From differential to right rear wheel, this shaft carries 185 N m when the parking brake slips, and 1,900 N of wheel load at 55 mm. Positions count outward from the inboard face of the wheel bearing, which is 25 × 52 × 15 mm. The wheel hub has a 22 mm bore with a 6 mm keyway from 15 to 57 mm, where an M16 nut 16 mm high seats. The differential gear has a 22 mm socket with flats 15 mm apart, from −338 to −318 mm; a 23 mm bore follows up to −302 mm, then a 22 mm oil seal from −299 to −292 mm, a 30 mm bore to −285 mm and a tube of 39 mm bore. The shaft goes in from the wheel's side. Fifty a year.

Going in from the wheel's side, the shaft must get thinner toward the differential: 25 mm along the tube, then 22 mm through seal and gear.

The two flats, 15 mm apart and 20 mm long, are the weakest section in torsion. Counting only the 15 × 16 mm rectangle, 185,000 / (0.21 × 16 × 15²) = 245 MPa, against about 430 for 42CrMo4 in shear. At the step to 22 mm outside the bearing, the wheel bends it with 1,900 × 40.5 mm = 77 N m, or 74 MPa.

A 32 mm collar stops the bearing. The 22 mm hub seat ends at 56 mm, 1 mm short of the nut's seat, so the nut clamps hub and bearing against that collar. The keyway is 6 × 32 mm.

The shaft is 417 mm long. It is turned, the flats and keyway are milled, and the seats are ground.

The model, in CadQuery:

```python
"""Long half shaft. z runs outward from the robot's middle; the bearing's inboard face, from which the brief counts, is at z = 305."""

import cadquery as cq

TRACK = 720
SIDES = (-1, 1)  # left, right
DISC_T = 4
HUB_Y = TRACK / 2 - DISC_T
BEARINGS = {6005: (25, 47, 12, 32), 6006: (30, 55, 13, 38), 6204: (20, 47, 14, 28.6), 6205: (25, 52, 15, 33.6), 6804: (20, 32, 7, 23.8)}  # bore, outside, width, inner ring
CASE_Y = -50  # the gear case stands to the left, which leaves motor, brake and encoder their length
CASE_HALF = 60
AXLE_BEARING_Y = 305
SHAFT_Y, SHAFT_END_D, SHAFT_FLATS, SHAFT_KEY_Y = 18, 22, 15, 342  # the half shaft's inner end, from the gear case's middle; its ends, their flats and key


def ring(bore, outside, low, high):
    """A plain ring, for grooves."""
    return cq.Workplane("XY", origin=(0, 0, low)).circle(outside / 2).circle(bore / 2).extrude(high - low)


def shaft_keyway(width, length, floor, z):
    """On the +x side of a shaft along z."""
    plane = cq.Plane(origin=(floor, 0, z), xDir=(0, 0, 1), normal=(1, 0, 0))
    return cq.Workplane(plane).slot2D(length, width).extrude(width)


REAR_HUB_FOOT = AXLE_BEARING_Y + BEARINGS[6205][2]
SHAFT_THREAD = (HUB_Y + 5, HUB_Y + 29)  # M16
SHAFT_KEY = (6, 32, 7.5, SHAFT_KEY_Y)
SHAFT_FLAT_L, SHAFT_COLLAR_Y = 20, CASE_HALF + 8
side = 1

shift = side * CASE_Y
start, collar = SHAFT_Y + shift, SHAFT_COLLAR_Y + shift
end_r, seat_r, shoulder_r, thread_r = SHAFT_END_D / 2, 25 / 2, 32 / 2, 16 / 2
edge = 0.5  # outer corners get a lead-in

# half the section, from the inner end outward
profile = [
    (0, start),
    (end_r - edge, start),
    (end_r, start + edge),
    (end_r, collar),
    (seat_r - edge, collar),
    (seat_r, collar + edge),
    (seat_r, AXLE_BEARING_Y - 10),
    (shoulder_r - edge, AXLE_BEARING_Y - 10),
    (shoulder_r, AXLE_BEARING_Y - 10 + edge),
    (shoulder_r, AXLE_BEARING_Y - edge),
    (shoulder_r - edge, AXLE_BEARING_Y),
    (seat_r, AXLE_BEARING_Y),
    (seat_r, REAR_HUB_FOOT - 0.5 - edge),
    (seat_r - edge, REAR_HUB_FOOT - 0.5),
    (end_r, REAR_HUB_FOOT - 0.5),
    (end_r, SHAFT_THREAD[0] - edge),
    (end_r - edge, SHAFT_THREAD[0]),
    (thread_r, SHAFT_THREAD[0]),
    (thread_r, SHAFT_THREAD[1] - edge),
    (thread_r - edge, SHAFT_THREAD[1]),
    (0, SHAFT_THREAD[1]),
]

flats = (
    cq.Workplane("XY", origin=(0, 0, start))
    .pushPoints([(0, flank * (SHAFT_FLATS / 2 + 5)) for flank in SIDES])
    .box(30, 10, SHAFT_FLAT_L, centered=(True, True, False))
)

shaft = (
    cq.Workplane("XZ")
    .polyline(profile)
    .close()
    .revolve(360, (0, 0), (0, 1))
    .cut(ring(13, 17, SHAFT_THREAD[0], SHAFT_THREAD[0] + 4.15))
    .cut(shaft_keyway(*SHAFT_KEY))
    .cut(flats)
)

result = shaft
```
